Design the cross frame that carries a rover's legs; six a year. Two stand at each axle, 90 mm apart, with a damper between them.

Datum: the tub's centre line and the floor's top face. The side walls' inner faces are at ±102 mm, and the deck's underside is at 81 mm. On each side two 5.96 mm hinge pins run fore and aft at ±120 mm, 15 and 60 mm up. The walls get windows to suit.

When a wheel takes a blow, the upper pin presses on each frame with up to 1.17 kN inward and 0.9 kN upward. The lower one pulls up to 1.17 kN outward and 0.65 kN downward.

M4 screws come through floor and deck at ±91 mm, and through the walls 37 mm up. The deck does not reach the foremost frame; there a plate 159.4 mm wide keeps the tops apart. One frame also holds a socket panel by two M3 screws, 40 and 70 mm left of centre and 7 mm up. Keep 130 mm of width free for cables above 20 mm. Along the pins there is room for 10.2 mm, between the damper's spacer and the link's bush.

The pins sit 18 mm beyond the walls' inner faces, so I make frame and pivots one flat piece: a U whose ears pass through the walls. It is routed from 10 mm polycarbonate, and the 6 mm pin holes are reamed. Such sheet may be 5% over, or 10.5 mm, and the pins have room for only 10.2 mm; so I measure it, and a blank thicker than 10.1 mm is first faced to 10 mm.

The support at the top matters here. With its top free, the post would take up to 1,170 N × 45 mm + 900 N × 29 mm = 79 N m above the bar, which is 98 MPa in a section 22 × 10 mm: well over yield. Held by the deck or the front plate, it is a propped beam with at most some 24 N m, or 30 MPa.

Each ear is 16 mm high. At its root the upward force gives 900 × 18 / 427 = 38 MPa, and the inward force adds 7.

The bar is 15 mm high and meets the posts in 20 mm radii, which leaves the cables their passage. M4 threads are cut 13 mm deep into the edges, so no brackets are needed. All six frames get the panel's two holes and stay interchangeable.

The model, in OpenSCAD:

```openscad
// Frame. A U across the tub, whose ears carry the inner hinge pins.
//
// Drawn flat: x to the left from the tub's centre line, z along the pins, and y up from the ground, so that the floor's top face lies at y = 163.

$fn = 96;

PITCH = 0.7;  // of an M4 thread
TUB_Y = 102;  // half the inside width
BELLY_Z = 157;
DECK_Z = 250;
FLOOR_T = 6;
DECK_T = 6;
FRAME_T = 10;
FLOOR_Z = BELLY_Z + FLOOR_T;
FRAME_POST = 22;
FRAME_BAR = 15;
POST_Y = TUB_Y - FRAME_POST / 2;
SIDE_SCREW_Z = 200;
LINK_GAP = 45;
PIVOT_Y = 120;  // the lower inner pin
PIVOT_Z = 178;
PIN_HOLE = 6;
EAR_R = 8;
PLUG_SCREWS = [[40, 170], [70, 170]];

top = DECK_Z - DECK_T;
upper = PIVOT_Z + LINK_GAP;
eps = 0.01;

module both_sides() {
    children();
    mirror([1, 0, 0]) children();
}

// Rounds the inner corners.
module fillet(r) {
    offset(r = -r) offset(delta = r) children();
}

// Rounds the outer corners.
module round_off(r) {
    offset(r = r) offset(delta = -r) children();
}

module u_shape() {
    inside = TUB_Y - FRAME_POST;
    difference() {
        translate([-TUB_Y, FLOOR_Z])
            square([2 * TUB_Y, top - FLOOR_Z]);
        translate([-inside, FLOOR_Z + FRAME_BAR])
            square([2 * inside, top - FLOOR_Z]);
    }
}

module ear(z) {
    translate([PIVOT_Y, z])
        circle(EAR_R);
    translate([POST_Y, z - EAR_R])
        square([PIVOT_Y - POST_Y, 2 * EAR_R]);
}

module outline() {
    fillet(2.2) {
        round_off(1) fillet(20) u_shape();
        both_sides() {
            ear(PIVOT_Z);
            ear(upper);
        }
    }
}

module hole(d, point) {
    translate([point[0], point[1], -eps])
        cylinder(d = d, h = FRAME_T + 2 * eps);
}

// A bore down from the origin.
module bore(d, depth) {
    translate([0, 0, -depth])
        cylinder(d = d, h = depth + eps);
}

// Blind thread, drilled three pitches deeper.
module tapped(size, depth) {
    bore(size, depth);
    bore(size - PITCH, depth + 3 * PITCH);
}

difference() {
    linear_extrude(FRAME_T) outline();

    both_sides() {
        for (z = [PIVOT_Z, upper])
            hole(PIN_HOLE, [PIVOT_Y, z]);
        translate([TUB_Y, SIDE_SCREW_Z, FRAME_T / 2])
            rotate([0, 90, 0]) tapped(4, 13);
        translate([POST_Y, top, FRAME_T / 2])
            rotate([-90, 0, 0]) tapped(4, 13);
        translate([POST_Y, FLOOR_Z, FRAME_T / 2])
            rotate([90, 0, 0]) tapped(4, 13);
    }

    for (point = PLUG_SCREWS)
        hole(3, point);
}
```
